A robot's battery slides into its chest from behind. Please design the lid that closes the opening in the chest cover, under a jacket.

Datum: midpoint between the shoulders, x left, y to the rear, z up.
- Opening: everything behind y = 61.7, from z = −121.3 to −38.7, right across the back and round both rear corners. Corner radius 3.3 mm.
- The cover's skin round it is 246 mm wide and reaches y = 92 at the lower edge and 94 at the upper, with full rounded corners. The lid should continue it.
- Battery: a handle reaches y = 57. Two ears, 2 mm thick, have their rear faces at y = 47, with 3.4 mm holes at x = ±109, z = −78. M3 threads lie behind them in the chest frame.
- The ears need fixing too, and a battery change should be quick.
- Load: handling and leaning only.
- 50 a year.

The lid is a piece of a curved skin with two long posts inside. At 50 a year that is a print in resin, painted like the cover. A mould would need to free both wrapped ends and the posts.

The posts decide how it works. Each is 10 mm across and stands on a battery ear at y = 47. An M3 screw passes post and ear into the chest frame, so two screws hold lid and battery together. The head sits deep in the post, on 3 mm of resin, and can't catch the jacket. A 6.6 mm bore leads the key to it.

The skin is 4 mm thick across the back and thins to about 2.6 mm at the front edges of its wrapped ends, which leaves them clear of the posts. The battery doesn't load it, as its ears pull only on the 3 mm of resin under the screw heads. Leaning does. The skin is 82 mm high and spans 218 mm from post to post, with nothing behind its edges. A hand that leans on its middle with 100 N bends it with 100 × 218 / 8 = 2725 N mm even if the posts hold both ends stiffly. At the cover's 1.6 mm that would be 78 MPa, in a resin that breaks at about 60. At 4 mm, even with loose ends and 100 × 218 / 4 = 5450 N mm, it sees 25 MPa. With a modulus of about 2200 MPa it then bows by 100 × 218³ / (48 × 2200 × 437) = 22 mm, and the battery's handle is 32 mm behind it. The lid starts at y = 62 and spans z = −121 to −39, which leaves a 0.3 mm seam all round. Since it wraps both corners, its front edges are square to the chest's sides and don't run out in a thin feather.

The model, in CadQuery:

```python
"""Battery hatch. Its posts stand on the battery's ears: the same two screws hold both"""

import math
import cadquery as cq

FAR = 400  # a cut that runs right through
CHEST_X = 113
SHOULDER_Z = 1368
SCREW_CLEAR, SCREW_SINK = 3.4, 6.2  # M3
GAP = 1  # between two links at a module
RING_T = 6
CHEST_T = 6
CHEST_Y = 45
PANEL_T = 2
CHEST_IN = CHEST_X - GAP - RING_T
PANEL_X = CHEST_IN + CHEST_T / 2
BATTERY_SCREW_Z = 1290
HATCH_Y, HATCH_Z = 62, (1247, 1329)  # the hatch wraps round both rear corners
WALL = 2
HATCH_MORE = 2.4  # the hatch's back is thicker than the cover's by this, as hands lean on it
CHEST_ROWS = [(1205, -108, 108, -86, 88, 4), (1245, -123, 123, -98, 92, 5), (1340, -123, 123, -97, 94, 5), (1400, -123, 123, -78, 90, 5), (1418, -121, 121, -70, 86, 5)]


def running(steps):
    """Running totals, from 0."""
    totals = [0]
    for step in steps:
        totals.append(totals[-1] + step)
    return totals


def span(totals, value):
    """The index of the step that holds the value."""
    return min(sum(total <= value for total in totals) - 1, len(totals) - 2)


def half_outline(row, way, count):
    """Points at even steps on the rear or the front half of a section, a full ellipse."""
    z, x0, x1, y0, y1, n = row
    turns = [k * math.pi / 200 for k in range(201)]
    fine = [(way * (x1 - x0) / 2 * math.copysign(abs(math.cos(t)) ** (2 / n), math.cos(t)), way * (y1 - y0) / 2 * round(math.sin(t), 9) ** (2 / n)) for t in turns]
    run, points = running(map(math.dist, fine, fine[1:])), []
    for k in range(count + 1):
        s = run[-1] * k / count
        i = span(run, s)
        t = (s - run[i]) / (run[i + 1] - run[i])
        x, y = (a + (b - a) * t for a, b in zip(fine[i], fine[i + 1]))
        points.append(cq.Vector((x0 + x1) / 2 + x, (y0 + y1) / 2 + y, z))
    return points, run[-1] / count


def outline(row, count=12):
    edges = []
    for way in (1, -1):
        points, step = half_outline(row, way, count)
        tangents = [cq.Vector(0, s * way * step, 0) for s in (1, -1)]
        edges.append(cq.Edge.makeSpline(points, tangents=tangents, parameters=list(range(count + 1)), scale=False))
    return cq.Wire.assembleEdges(edges)


def even(rows, count):
    """Rows at even steps, on curves through the given ones that never overshoot them."""
    steps = [math.hypot(b[0] - a[0], max(abs(v - u) for u, v in zip(a[1:5], b[1:5]))) for a, b in zip(rows, rows[1:])]
    rates = [[(v - u) / h for u, v in zip(a, b)] for a, b, h in zip(rows, rows[1:], steps)]
    slopes = [rates[0], *([2 * p * q / (p + q) if p * q > 0 else 0 for p, q in zip(a, b)] for a, b in zip(rates, rates[1:])), rates[-1]]
    starts = running(steps)
    for i in range(count):
        s = i * starts[-1] / (count - 1)
        k = span(starts, s)
        t, h = (s - starts[k]) / steps[k], steps[k]
        yield [(1 + 2 * t) * (1 - t) ** 2 * a + t * (1 - t) ** 2 * h * p + t * t * (3 - 2 * t) * b + t * t * (t - 1) * h * q
               for a, b, p, q in zip(rows[k], rows[k + 1], slopes[k], slopes[k + 1])]


def sections(rows, zero, wall, ends, count=22):
    """Even rows with the height zero at z = 0. With a wall: those of the room inside, its ends moved along z."""
    rows = list(even(rows, count))
    inner = []
    for k, row in enumerate(rows):
        before, after = rows[max(k - 1, 0)], rows[min(k + 1, len(rows) - 1)]
        slopes = [(after[i] - before[i]) / (after[0] - before[0]) * (-1) ** i for i in range(1, 5)]
        rise = wall * math.sin(math.atan(min(slopes, key=abs))) * (0 < k < len(rows) - 1)
        sides = [row[i] - (-1) ** i * min(wall * math.hypot(1, s) - rise * s, 2 * wall, key=abs) for i, s in zip(range(1, 5), slopes)]
        inner.append([row[0] + rise - zero, *sides, row[5]])
    inner[0][0] += ends[0]
    inner[-1][0] += ends[1]
    return inner


def sculpt(rows, zero, wall=0, ends=(0, 0)):
    """A smooth solid through the rows."""
    return cq.Workplane(obj=cq.Solid.makeLoft([outline(row) for row in sections(rows, zero, wall, ends)]))


def rear_rounds(points, d, start):
    """Cylinders from y = start out through the back."""
    return cq.Workplane("XZ", origin=(0, start, 0)).pushPoints(points).circle(d / 2).extrude(-FAR)


def chest_shell(more=0):
    """About the shoulders' axis. Its back grows inward by more."""
    inside = [(*row[:4], row[4] - more, row[5]) for row in CHEST_ROWS]
    face = CHEST_Y + PANEL_T
    battery = [(x, BATTERY_SCREW_Z - SHOULDER_Z) for x in (-PANEL_X, PANEL_X)]
    room = sculpt(inside, SHOULDER_Z, WALL - 0.4, (-0.5, -WALL)).cut(rear_rounds(battery, 10, face))
    return (
        sculpt(CHEST_ROWS, SHOULDER_Z)
        .cut(room)
        .cut(rear_rounds(battery, SCREW_SINK + 0.4, face + 3))
        .cut(rear_rounds(battery, SCREW_CLEAR, 0))
    )


def hatch_room():
    """The part of the chest's skin that is the hatch, and its posts."""
    low, high = (z - SHOULDER_Z for z in HATCH_Z)
    posts = (
        cq.Workplane(origin=(-CHEST_X - WALL, CHEST_Y, low + 10))
        .box(2 * (CHEST_X + WALL), HATCH_Y - CHEST_Y, high - low - 20, centered=False)
    )
    return (
        cq.Workplane(origin=(-FAR, HATCH_Y, low))
        .box(2 * FAR, FAR - HATCH_Y, high - low, centered=False)
        .edges("|X").fillet(3)
        .union(posts)
    )


result = chest_shell(HATCH_MORE).intersect(hatch_room())
```
